- Holds a worm and wheel at right angles and carries the servo motor. Datum: vertical wheel axis x = y = 0, lower face z = 0.
- Wheel: 36 across. Upper bearing 10 x 26 x 8, top at z 51.5. The lower bearing sits in a ring, 38.04 across, that enters the case 12 from below.
- Worm: along x at y 25 ±0.05, z 24.5; 21.2 across. Thrust bearing 15 x 24 x 5 from x -19 to -14, held both ways; floating bearing 5 x 16 x 5 from x 19.5 to 24.5.
- Motor on the face x = -24.5: pilot 30, 2.5 high; two M4 on a 46 circle, on the diagonal through the lower -y corner.
- Support below: four M4 from underneath at x ±17, y ±19.
- Worm thrust at motor peak: 240 N.
- It keeps 10 ml of grease, which must be refillable.
- 200 a year.

Bore positions govern this part, so it is milled from one block of 6061-T6, 49 x 74 x 51.5. All seats on one axis are bored in one set-up, and the worm's are located from the wheel's, which holds the 25 ±0.05.

The wheel is wider than its bearings and has to enter from below. A 36.6 chamber, 33 deep, gives it 0.3 all round, and a 38 seat at the mouth takes the ring. The upper seat is 0.01 under the bearing's 26, a light press. A boss 34 across adds 2.5 of height there only.

The worm enters from the motor side through a 22 bore. Its thrust bearing rests on the end of the 24 seat, and a snap ring in a 24.8 groove holds it the other way.

The motor's lower screw hole breaks into the ring's seat, where the fitted ring closes it. A plugged M3 hole in the top takes the grease. The seats stay free of anodising.

The model, in build123d:

```python
"""Gear case."""

import math
from build123d import *

PITCH = {2: 0.4, 3: 0.5, 4: 0.7, 5: 0.8, 6: 1}
TAP_DEEP = {3: 7.5, 4: 10, 5: 12}  # blind threads
EDGE, LEAD_IN = 0.5, 0.3  # chamfers on handled edges, and at the mouths of fits
B6000 = (10, 26, 8, 15.1)
B625 = (5, 16, 5, 8.5)
B6802 = (15, 24, 5, 17.9)
RING_TIGHT = 0.01
SNAP_T = 1.2
SNAP_BORE_GROOVE = 24.8
CLIP_PLAY = 0.1
CASE_SIDE, CENTRES = 49, 25
CASE_HALF = CASE_SIDE / 2
BOSS_D, BOSS_H = 34, 2.5
CASE_HOLES = [(x, y) for x in (-17, 17) for y in (-19, 19)]
WHEEL_ROOM_D, WHEEL_ROOM_H, WORM_ROOM_D, WORM_ROOM_L = 36.6, 33, 22, 40
CAP_D, CAP_H, CAP_PILOT = 38, 14, 2
CASE_TAP = 8.5
CASE_PLUG = (14, 18)  # grease hole
CASE_SPARE_HOLES = [(-20, -19), (-18.5, CENTRES)]
QUILL_SHOULDER = -14
QUILL_BEARING_X = QUILL_SHOULDER - B6802[2]
SNAP_GROOVE_X = QUILL_BEARING_X - SNAP_T - CLIP_PLAY
MOTOR_PILOT = 30
MOTOR_SEAT_DEEP = 2.7
MOTOR_PCD = 46
MOTOR_HOLES = [(side * MOTOR_PCD / math.sqrt(8),) * 2 for side in (-1, 1)]
UP = (0, 0, 1)
DOWN = (0, 0, -1)
FRONT = (1, 0, 0)
BACK = (-1, 0, 0)
ABOVE = (Align.CENTER, Align.CENTER, Align.MIN)
BELOW = (Align.CENTER, Align.CENTER, Align.MAX)


def facing(point, way):
    """A place at the point, with its z along the way."""
    return Location(Plane(origin=point, z_dir=way))


def on_x(x, points, way=FRONT, z=0):
    return [facing((x, u, z + v), way) for u, v in points]


def on_z(z, points, way=UP):
    return [facing((u, v, z), way) for u, v in points]


def span(u0, u1, v0, v1, radius=0, mode=Mode.ADD):
    """A rectangle between two corners, in the sketch that is open."""
    with Locations(((u0 + u1) / 2, (v0 + v1) / 2)):
        if radius:
            RectangleRounded(abs(u1 - u0), abs(v1 - v0), radius, mode=mode)
        else:
            Rectangle(abs(u1 - u0), abs(v1 - v0), mode=mode)


def bore(places, d, depth):
    with Locations(*places):
        Cylinder(d / 2, depth, align=BELOW, mode=Mode.SUBTRACT)


def tap(places, d, depth=None, core=None):
    """Blind threads, drilled three pitches deeper, or as deep as core says."""
    depth = depth or TAP_DEEP[d]
    bore(places, d, depth)
    bore(places, d - PITCH[d], core or depth + 3 * PITCH[d])


def seat(places, d, depth, lead_in=LEAD_IN):
    """A bore that fits, with its lead-in."""
    bore(places, d, depth)
    with Locations(*places):
        Cone(d / 2, d / 2 + lead_in, lead_in, align=BELOW, mode=Mode.SUBTRACT)


worm_axis, pilot_floor = [(CENTRES, CASE_HALF)], MOTOR_SEAT_DEEP - CASE_HALF
with BuildPart() as case:
    with BuildSketch() as outline:
        span(-CASE_HALF, CASE_HALF, -CASE_HALF, CENTRES + CASE_HALF)
        chamfer(outline.vertices(), EDGE)
    extrude(amount=CASE_SIDE)
    Cylinder(BOSS_D / 2, CASE_SIDE + BOSS_H, align=ABOVE)
    seat([(0, 0, CASE_SIDE + BOSS_H)], B6000[1] - RING_TIGHT, CASE_SIDE)
    bore(on_z(0, [(0, 0)], DOWN), WHEEL_ROOM_D, WHEEL_ROOM_H)
    seat(on_z(0, [(0, 0)], DOWN), CAP_D, CAP_H - CAP_PILOT)
    seat(on_x(-CASE_HALF, worm_axis, BACK), MOTOR_PILOT, MOTOR_SEAT_DEEP)  # 40 servo flange
    bore(on_x(-CASE_HALF, worm_axis, BACK), WORM_ROOM_D, WORM_ROOM_L)
    seat(on_x(pilot_floor, worm_axis, BACK), B6802[1], QUILL_SHOULDER - pilot_floor)  # the worm's thrust bearing, H7
    bore(on_x(QUILL_BEARING_X, worm_axis), SNAP_BORE_GROOVE, QUILL_BEARING_X - SNAP_GROOVE_X)
    seat(on_x(CASE_HALF, worm_axis), B625[1], CASE_HALF)  # the front bearing floats, H7
    tap(on_x(-CASE_HALF, [(CENTRES + y, z) for y, z in MOTOR_HOLES], BACK, CASE_HALF), 4)  # the lower one runs into the ring's seat, and the ring closes it
    tap(on_z(0, CASE_HOLES, DOWN), 4, CASE_TAP)
    tap(on_z(CASE_SIDE, [CASE_PLUG]), 3, core=CASE_HALF)
    tap(on_z(CASE_SIDE, CASE_SPARE_HOLES), 3)

result = case.part
```
